A servo motor needs its pinion. The motor's knurled shaft is 1.5 mm in diameter, gives 11 mN m at stall, where the controller holds the current to 4 A, and runs at 20,000 rpm.

With z 0 set 0.3 mm above the motor's nose, the shaft ends at z 1.8 and a plastic roof lies at z 2.1. The motor is fitted from below with the pinion already on it, through a tapered hole that narrows to 4.3 mm diameter near the top.

The mating wheel has 46 teeth, module 0.3, 20° pressure angle and shift −0.4, at 8.4 mm centres, and spans z 0.6 to 1.6, from where it can float 0.1 mm down and 0.2 mm up. It is lowered onto the pinion from above, unseen, after the motor is in. The mesh is greased. Annual need: 30,000.

The 8.4 mm centres leave 10 teeth for the pinion. So few would be badly undercut, so they are shifted out by 0.4. That makes the pinion 3.84 mm across, small enough for the 4.3 mm hole.

The pinion is 1.8 mm long, flush with the shaft's end, and spans the wheel's 1.0 mm face. Both ends of the teeth have a 0.3 mm chamfer, which eases the wheel into mesh when it comes down blind. Its teeth can still land on the flat ends inside the chamfer, so it is turned slightly until it drops. With the wheel at the top of its float, that chamfer costs up to 0.3 mm of the contact.

The bore is 1.45 mm on a 1.5 mm knurled shaft. Brass is soft enough for the knurl to cut its own grooves, which hold the torque without glue or a key, and about 0.5 mm of metal remains under the tooth roots. The tooth force is 0.011 / 0.0015 = 7 N, light enough for brass. It is turned from bar and hobbed.

The model, in build123d:

```python
"""Motor pinion."""

from math import acos, cos, degrees, pi, radians, sin, tan
from build123d import *

MESH_1 = (0.3, 10, 46)
SHIFT, PRESSURE_ANGLE = 0.4, 20  # pinions shifted out, wheels in
MOTOR_PINION_L = 1.8
MOTOR_PINION_BORE = 1.45
TOOTH_LEAD_IN = 0.3
UP = (Align.CENTER, Align.CENTER, Align.MIN)


def polar(r, angle):
    return r * cos(radians(angle)), r * sin(radians(angle))


def tip_d(module, teeth, shift):
    return module * (teeth + 2 + 2 * shift)


def root_d(module, teeth, shift):
    return module * (teeth - 2.5 + 2 * shift)


def toothed(module, teeth, shift, backlash=0, tip=None, root=None):
    """Section of an involute gear, with a tooth on +x."""
    alpha = radians(PRESSURE_ANGLE)
    base = module * teeth / 2 * cos(alpha)
    top, bottom = (tip or tip_d(module, teeth, shift)) / 2, (root or root_d(module, teeth, shift)) / 2
    start = bottom if base < bottom + 0.02 else base

    def half(r):
        roll = acos(min(base / r, 1))
        return degrees((pi / 2 + 2 * shift * tan(alpha) - backlash / module) / teeth + tan(alpha) - alpha - tan(roll) + roll)

    step, flank = 360 / teeth, (start, (start + top) / 2, top)
    arc = lambda *points: Edge.make_three_point_arc(*(polar(r, a) for r, a in points))
    tooth = [arc(*((r, -half(r)) for r in flank)), arc((top, -half(top)), (top, 0), (top, half(top))), arc(*((r, half(r)) for r in flank[::-1]))]
    if start > bottom:
        tooth = [Edge.make_line(polar(bottom, -half(start)), polar(start, -half(start))), *tooth, Edge.make_line(polar(start, half(start)), polar(bottom, half(start)))]
    tooth.append(arc((bottom, half(start)), (bottom, step / 2), (bottom, step - half(start))))
    return Face(Wire([edge.rotate(Axis.Z, k * step) for k in range(teeth) for edge in tooth]))


def turned(*points):
    """Half section of a round piece, from (radius, height) points."""
    with BuildSketch(Plane.XZ) as section:
        Polygon(*points, align=None)
    return section.sketch


module, teeth, _ = MESH_1
tip = tip_d(module, teeth, SHIFT) / 2
with BuildPart() as gear:
    extrude(toothed(module, teeth, SHIFT), MOTOR_PINION_L)
    # the teeth are chamfered at both ends, to ease the first wheel into mesh
    for end, way in ((0, 1), (MOTOR_PINION_L, -1)):
        revolve(turned((tip - TOOTH_LEAD_IN, end), (tip + TOOTH_LEAD_IN, end), (tip + TOOTH_LEAD_IN, end + 2 * way * TOOTH_LEAD_IN)), Axis.Z, mode=Mode.SUBTRACT)
    Cylinder(MOTOR_PINION_BORE / 2, MOTOR_PINION_L, align=UP, mode=Mode.SUBTRACT)

result = gear.part
```
